A ball bearing unit grips a plain shaft through this ring, which turns with it. Datum: the plane of the ball centres; "ahead" is away from the wall.

- Shaft: 30 mm h6, no shoulder.
- Balls: nine of 9.525 mm on a 46 mm circle; the ring's share of the radial clearance is 0.015 mm.
- Two M6 × 0.75 cup-point screws, 5 mm long, bear on the shaft. They must lie wholly beyond 12.5 mm ahead, where the housing ends.
- On each side a rubber lip rubs about 8 mm out, and a flinger with a 39.6 mm bore presses on with 0.05 to 0.15 mm of grip, reaching 12 mm out.
- The bearing enters its housing edgewise, so no corner may lie more than 29.9 mm from the centre.
- Load: 11.2 kN radial standing, 2.24 kN thrust either way; up to 6,300 r/min.
- Yearly need: 50,000.

One ring needs a hard track and a threaded end that won't crack. I forge it in 100Cr6, turn and tap it, then harden it by induction round the track, clear of the threaded end. The threads start 10.5 mm from the track's edge and stay soft, so the screws bed into them. The bore, the land and the track are ground, and the track is honed.

The land is 39.7 mm across, which gives the flingers 0.1 mm of grip and the lips a smooth surface. Its 4.85 mm wall matches the 5 mm screws, which end just below the surface when tight.

The screws sit 17.2 mm ahead and 120° apart, so they and the far side of the bore grip the shaft at three places. The ring ends 22.2 mm ahead. With its 0.3 mm chamfer the corner lies 29.6 mm from the centre and clears the housing. The short end reaches 15.9 mm behind.

The model, in build123d:

```python
"""Inner ring."""

from build123d import *

BORE, LAND_D, INNER_W, LONG_END = 30, 39.7, 38.1, 22.2  # bore for an h6 shaft
SHORT_END = INNER_W - LONG_END
INNER_CHAMFER = 0.3
BALL_D = 9.525
PITCH_D = 46
CLEARANCE = 0.03
RACE_R = 0.52 * BALL_D
RACE_SHIFT = RACE_R - BALL_D / 2 - CLEARANCE / 4
INNER_RACE = PITCH_D / 2 + RACE_SHIFT
SCREW_D = 6
SCREW_L = 5
SCREW_Z, SCREW_TOP = LONG_END - 5, BORE / 2 + SCREW_L
SCREW_ANGLES = (0, 120)


def screw_place(angle):
    return Rot(0, 0, angle) * Pos(SCREW_TOP, 0, SCREW_Z) * Rot(0, 90, 0)


with BuildPart() as ring:
    with BuildSketch(Plane.XZ) as section:
        with Locations((BORE / 2, -SHORT_END)):
            Rectangle((LAND_D - BORE) / 2, INNER_W, align=Align.MIN)
        chamfer(section.vertices(), INNER_CHAMFER)
        with Locations((INNER_RACE, 0)):
            Circle(RACE_R, mode=Mode.SUBTRACT)
    revolve(axis=Axis.Z)
    with Locations([screw_place(a) for a in SCREW_ANGLES]):
        Hole(SCREW_D / 2, 2 * SCREW_L)

result = ring.part
```
